Six legs for a toy ant, 200,000 sets a year. They are for looks: the ant stands on other feet, and its body shakes at about 108 Hz. The legs must stay off the table, and they must bend in the packet or in a child's hand without snapping.

x runs from the tail to the head, and z = 0 is the seam between the body's shells. The set is held there between the lower shell and a boss 1.3 mm above it. A pin of 1.6 dia stands at x = 51.5, y = 0. A keel 1.2 wide lies on the centre line behind it and ends at x = 48.4. The room is 4.1 dia round the pin and 3.4 wide along the keel, back to x = 43.

The way out is by arches 1.5 wide and 1.4 high. They break through the shell's flanks at about (51.3, ±4.9), (45.5, ±3.1) and (42.8, ±2.3), and point at (51.8, ±6.1), (44.9, ±4.4) and (42, ±3.1), just outside. The abdomen, 23 wide, fills x = 0 to 30. The floor is at z = -17.3 at the tail and -14.5 at x = 80. Keep within x = -10 to 95 and y = ±45.

Bending without snapping decides the material: polypropylene, injection moulded. All six legs grow from one spine 1.3 mm thick, so a single piece is placed instead of six.

The spine's eye is bored 1.55 mm, 0.05 tight on the pin, and holds the set until the body is closed. Behind it a slot 1.4 mm wide straddles the keel, so the set can't turn.

Each leg leaves its arch at 1.25 mm, swells to a thigh of about 1.9, climbs to a knee and falls to a foot of 0.8 mm, which is thick enough to fill. The lowest foot hangs about 3 mm above the floor. The feet spread to about 79 mm.

The mould's parting climbs and falls with the centre line of each leg, so no slides are needed. The sprue stands in the middle of the eye. Left and right then fill alike, and the drill that makes the bore removes it without a visible scar.

The part in CadQuery (millimetres):

```python
"""Legs."""

import math
import cadquery as cq

PLAY = 0.15  # on each side of a trapped piece; mouldings scatter by 0.1
GLUE_GAP = 0.2  # by which the slot is wider than the keel; nothing is cemented here
PRESS = 0.05  # on the diameter, by which the eye is tight on its pin
CORNER_R = 0.5
COLLAR_R = 2.6
WAIST = [(30.9, COLLAR_R), (31.5, 3.35), (32.6, 3.8), (33.6, 3.3), (34.2, 2.4), (35.1, 2.05), (36.1, 2.35), (37.1, 2.55), (38.3, 2.25), (39.6, 1.9), (41, 1.85)]
WAIST_END = WAIST[-1][0]
KEEL_T = 1.2
KEEL_END = 48.4
SHELL_PIN_D = 1.6
THORAX_PIN_X = 51.5
SPINE_T = 1.3
HIP_Z = SPINE_T / 2
LEGS = {
    "front": [(49.5, 0.3, HIP_Z, 1.1, 0), (51.8, 6.1, HIP_Z, 1.25, 1.0), (54.9, 10.7, 2.5, 2.1, 4), (60.0, 14.8, 6.8, 1.45, 1.8), (66.6, 18.4, 0.2, 1.7, 4),
              (72.1, 21.7, -5.6, 1.05, 0.5), (72.9, 22.2, -6.4, 1.25, 0.4), (73.6, 22.8, -7.1, 0.9, 0.5), (77.3, 26.0, -10.6, 0.85, 4.4), (80.6, 30.0, -11.2, 0.8, 0)],
    "middle": [(46.3, 1.1, HIP_Z, 1.1, 0), (44.9, 4.4, HIP_Z, 1.25, 1.0), (39.5, 11.6, 1.5, 2.1, 5), (34.0, 20.5, 6.4, 1.45, 2.0), (25.0, 24.2, -0.8, 1.7, 5),
               (18.9, 26.7, -6.0, 1.05, 0.5), (17.9, 27.1, -6.8, 1.25, 0.4), (17.1, 27.7, -7.4, 0.9, 0.5), (12.3, 33.0, -12.5, 0.85, 6), (6.8, 39.0, -12.0, 0.8, 0)],
    "hind": [(43.8, 1.15, HIP_Z, 1.1, 0), (42.0, 3.1, HIP_Z, 1.25, 1.0), (34.1, 9.5, 1.9, 2.1, 6), (26.0, 18.8, 5.5, 1.45, 2.2), (17.6, 20.3, -1.4, 1.8, 5),
             (11.9, 21.3, -6.3, 1.05, 0.5), (10.9, 21.5, -7.1, 1.25, 0.4), (10.0, 22.0, -7.7, 0.9, 0.5), (2.2, 25.5, -13.3, 0.85, 7), (-5.3, 30.2, -13.5, 0.8, 0)],
}
SPINE_FROM, SPINE_WIDTH, SPINE_EYE_D = 43.1, 3.1, 3.8  # a fork that straddles the keel, and an eye for the pin


def course(stations):
    """The straights and bends of a limb in turn, each as a list of (point, direction, width, thickness)."""
    rows = [(*s[:4], s[5] if len(s) > 5 else s[3]) for s in stations]
    mix = lambda a, b, t: tuple(u + (v - u) * t for u, v in zip(a, b))
    spot = lambda a, b, t: (cq.Vector(mix(a, b, t)[:3]), (cq.Vector(b[:3]) - cq.Vector(a[:3])).normalized(), *mix(a, b, t)[3:])
    stretches, start = [], rows[0]
    for before, corner, after, station in zip(rows, rows[1:], rows[2:], stations[1:]):
        a, b = (mix(corner, end, station[4] / math.dist(corner[:3], end[:3])) for end in (before, after))
        stretches.append([spot(start, a, 0), spot(start, a, 1)])
        stretches.append([spot(mix(a, corner, k / 6), mix(corner, b, k / 6), k / 6) for k in range(7)])
        start = b
    return [*stretches, [spot(start, rows[-1], 0), spot(start, rows[-1], 1)]]


def strand(stretches, up=(0, 0, 1)):
    """A limb lofted through round or oval sections along its course."""
    def oval(point, way, width, thick):
        across = way.cross(cq.Vector(up)).normalized()
        ring = [point + across * (width / 2 * math.sin(k * math.pi / 4)) + across.cross(way) * (thick / 2 * math.cos(k * math.pi / 4)) for k in range(8)]
        return cq.Wire.assembleEdges([cq.Edge.makeSpline(ring, periodic=True, parameters=list(range(9)))])

    skin = [
        face
        for stretch in stretches
        for face in cq.Solid.makeLoft([oval(*spot) for spot in stretch]).Faces()
        if face.geomType() != "PLANE"
    ]
    ends = [cq.Face.makeFromWires(oval(*spot)) for spot in (stretches[0][0], stretches[-1][-1])]
    return cq.Solid.makeSolid(cq.Shell.makeShell([ends[0], *skin, ends[1]])).fix()


def make_legs():
    """Six springy legs on one spine. The eye is pressed onto the lower shell's pin, and the fork is clocked by the keel."""
    eye = cq.Workplane("XY", origin=(THORAX_PIN_X, 0, 0)).circle(SPINE_EYE_D / 2).extrude(SPINE_T)
    slot = (
        cq.Workplane("XY", origin=(WAIST_END + PLAY, 0, 0))
        .box(KEEL_END - WAIST_END, KEEL_T + GLUE_GAP, SPINE_T, centered=(False, True, False))
        .edges("|Z")
        .fillet(PLAY)
    )
    legs = (
        cq.Workplane("XY", origin=(SPINE_FROM, 0, 0))
        .box(THORAX_PIN_X - SPINE_FROM, SPINE_WIDTH, SPINE_T, centered=(False, True, False))
        .edges("|Z")
        .fillet(CORNER_R)
        .union(eye)
        .cut(slot)
    )
    for stations in LEGS.values():
        left = cq.Workplane(obj=strand(course(stations)))
        legs = legs.union(left).union(left.mirror("XZ"))
    pin = cq.Workplane("XY", origin=(THORAX_PIN_X, 0, 0)).circle((SHELL_PIN_D - PRESS) / 2).extrude(SPINE_T)
    return legs.cut(pin)


result = make_legs()
```
